Four power poles must act as one keyed plug, 40,000 a year. Datum: middle of the column on the poles' front faces; x rearward, z along the column, mm.

- Poles: 7.9 square, 24.6 long, at 7.9 pitch along z, narrowing by 0.5° a side behind x 8.2. Each has a window in its -y face, x 16.2 to 19, 3 wide, through a 1.2 wall.
- The mating plug enters from the front; keep the +y half clear up to x 6. Moulding scars stand on the +y faces up to x 9.
- The mate's polarity key lies on the +z end: 6.4 wide, 1.2 high, centred on y 0.75, reaching back to x 20.
- Contacts 5 wide go in from the rear after the poles are held; 5 mm leads stay there.
- Force on the plug: up to 65 N either way.
- UL 94 V-0, 0 to 40 °C.

A sleeve round the column, closed by a rim at the rear, takes the push directly. It is PC-ABS V0, moulded with 1.1 mm walls and cored from the front, and its draft follows the poles' own 0.5°. Play is 0.12 mm a side and 0.25 at the column's ends.

The rear opening is 6.1 x 29.8 mm. It passes contacts and leads, yet its rim covers each pole's end by about 0.75 mm.

For the pull, a hot punch dents the -y wall once the poles are in and raises a lug, 2.6 x 2.2 mm, in each pole's window. A lug enters its pole by 0.68 mm. With 65 N over four, that is 16 / (0.68 x 2.2) = 11 MPa.

Only the staked side reaches forward to x 0.8. The other side is cut back for the mate and the scars. The +z end is raised to give the key its room. A slide forms the window in that raised end.

The part in FreeCAD (millimetres):

```python
"""Pole holder."""

from math import radians, sqrt, tan
import FreeCAD as App
import Part
from FreeCAD import Vector

DRAFT, SHUT_OFF = 0.5, 3
SLOPE = tan(radians(DRAFT))
SHUT_OFF_SLOPE = tan(radians(SHUT_OFF))
POLE = 7.9
POLE_L = 24.6
POLE_R = 0.4
NOSE = 8.2
POLE_Z = [(1.5 - i) * POLE for i in range(4)]
STAKE_WINDOW = (16.2, 19)
HOLDER_X, HOLDER_T, HOLDER_PLAY, STACK_PLAY = 0.8, 1.1, 0.12, 0.25
KEY_X, KEY_W, KEY_H, KEY_WINDOW, KEY_TONGUE = 6, 6.4, 1.2, (9, 3.8), (4.5, 1.6)
NOTCH_X, NOTCH_Z, STAKE_DENT = 2.2, 12.5, (5, 0.6, 1.5)
STAKE_LUG, HOLDER_LIP = (2.6, 0.8, 2.2), 0.9


def outline(x, corners):
    """A closed wire across X through square corners (y, z, radius)."""
    points = [Vector(x, y, z) for y, z, _ in corners]
    arcs = []
    for i, point in enumerate(points):
        radius = corners[i][2]
        before = (points[i - 1] - point).normalize() * radius
        after = (points[(i + 1) % len(points)] - point).normalize() * radius
        middle = (before + after) * (1 - 1 / sqrt(2))
        arcs.append((point + before, point + middle, point + after))
    edges = []
    for i, (start, middle, end) in enumerate(arcs):
        edges.append(Part.LineSegment(arcs[i - 1][2], start).toShape())
        if corners[i][2] > 0:
            edges.append(Part.Arc(start, middle, end).toShape())
    return Part.Wire(edges)


def prism(points, direction):
    """The polygon through the points, extruded."""
    return Part.Face(Part.makePolygon(points + points[:1])).extrude(direction)


def centred_box(size, centre):
    """A box round its centre."""
    return Part.makeBox(size.x, size.y, size.z, centre - size * 0.5)


def form_section(x, grow, radius):
    """The outline round the poles and the key, with its outer corners rounded."""
    side = POLE / 2 + HOLDER_PLAY + grow
    end = 2 * POLE + STACK_PLAY + grow
    key_side = POLE / 2 - KEY_W - HOLDER_PLAY - grow
    key_end = end + KEY_H
    return outline(x, [
        (-side, -end, radius),
        (side, -end, radius),
        (side, key_end, radius),
        (key_side, key_end, radius),
        (key_side, end, 0),
        (-side, end, radius),
    ])


def holder_form(wall=0):
    """The room for the poles and the mate's key; with the wall, the holder as a solid."""
    grow, radius = wall + (NOSE - HOLDER_X) * SLOPE, POLE_R + wall / 2
    length = POLE_L + wall - HOLDER_X
    inset = length * SLOPE
    front = form_section(HOLDER_X, grow, radius)
    back = form_section(HOLDER_X + length, grow - inset, radius - inset)
    return Part.makeLoft([front, back], True, True)


def holder_front():
    """The room before the front rim: only the staked side reaches the poles' faces."""
    rim = prism(
        [
            Vector(0, -HOLDER_LIP - KEY_X * SHUT_OFF_SLOPE, -POLE_L),
            Vector(KEY_X, -HOLDER_LIP, -POLE_L),
            Vector(KEY_X, POLE_L, -POLE_L),
            Vector(0, POLE_L, -POLE_L),
        ],
        Vector(0, 0, 2 * POLE_L),
    )
    notch = prism(
        [
            Vector(0, -POLE_L, NOTCH_Z - NOTCH_X * SHUT_OFF_SLOPE),
            Vector(NOTCH_X, -POLE_L, NOTCH_Z),
            Vector(NOTCH_X, -POLE_L, POLE_L),
            Vector(0, -POLE_L, POLE_L),
        ],
        Vector(0, 2 * POLE_L, 0),
    )
    # The +y side is cut back to clear the poles' gate scars
    half = 2 * POLE - HOLDER_LIP
    wide = half + NOSE * SHUT_OFF_SLOPE
    hood_y = (POLE - HOLDER_LIP) / 2
    hood = prism(
        [
            Vector(HOLDER_T, hood_y, -wide),
            Vector(NOSE + HOLDER_T, hood_y, -half),
            Vector(NOSE + HOLDER_T, hood_y, half),
            Vector(HOLDER_T, hood_y, wide),
        ],
        Vector(0, POLE, 0),
    )
    other_notch = notch.mirror(Vector(0, 0, 0), Vector(0, 0, 1))
    return rim.multiFuse([notch, other_notch, hood])


def holder_window():
    """A window round a tongue that rubs on the mate's key."""
    origin = Vector((KEY_X + POLE_L) / 2, (POLE - KEY_W) / 2, 2 * POLE + KEY_H)
    window = Part.makeBox(
        *KEY_WINDOW, POLE_L, origin - Vector(KEY_WINDOW[0] / 2, KEY_WINDOW[1] / 2, 0)
    )
    tongue = Part.makeBox(*KEY_TONGUE, POLE_L, origin - Vector(0, KEY_TONGUE[1] / 2, 0))
    return window.cut(tongue)


def opening_section(x, grow):
    """The outline of the opening for the leads."""
    y = POLE / 2 - HOLDER_LIP + grow
    z = 2 * POLE - HOLDER_LIP + grow
    radius = POLE_R + grow
    return outline(x, [(-y, -z, radius), (y, -z, radius), (y, z, radius), (-y, z, radius)])


def holder_blank():
    """The holder as moulded."""
    # Opening for the leads; its lip stops the poles
    opening = Part.makeLoft(
        [
            opening_section(POLE_L, 0),
            opening_section(POLE_L + HOLDER_T, HOLDER_T * SLOPE),
        ],
        True,
        True,
    )
    return (
        holder_form(HOLDER_T)
        .cut(holder_form())
        .cut(holder_front())
        .cut(holder_window())
        .cut(opening)
    )


x = sum(STAKE_WINDOW) / 2
wall_y = (x - NOSE) * SLOPE - POLE / 2 - HOLDER_PLAY
# A hot punch dents the wall and raises a lug in each pole's window
lug_size = Vector(STAKE_LUG[0], 2 * STAKE_LUG[1], STAKE_LUG[2])
lugs = [centred_box(lug_size, Vector(x, wall_y, z)) for z in POLE_Z]
dent_size = Vector(STAKE_DENT[0], 2 * STAKE_DENT[1], STAKE_DENT[2])
dents = [centred_box(dent_size, Vector(x, wall_y - HOLDER_T, z)) for z in POLE_Z]

result = holder_blank().multiFuse(lugs).cut(Part.makeCompound(dents)).removeSplitter()
Part.show(result)
```
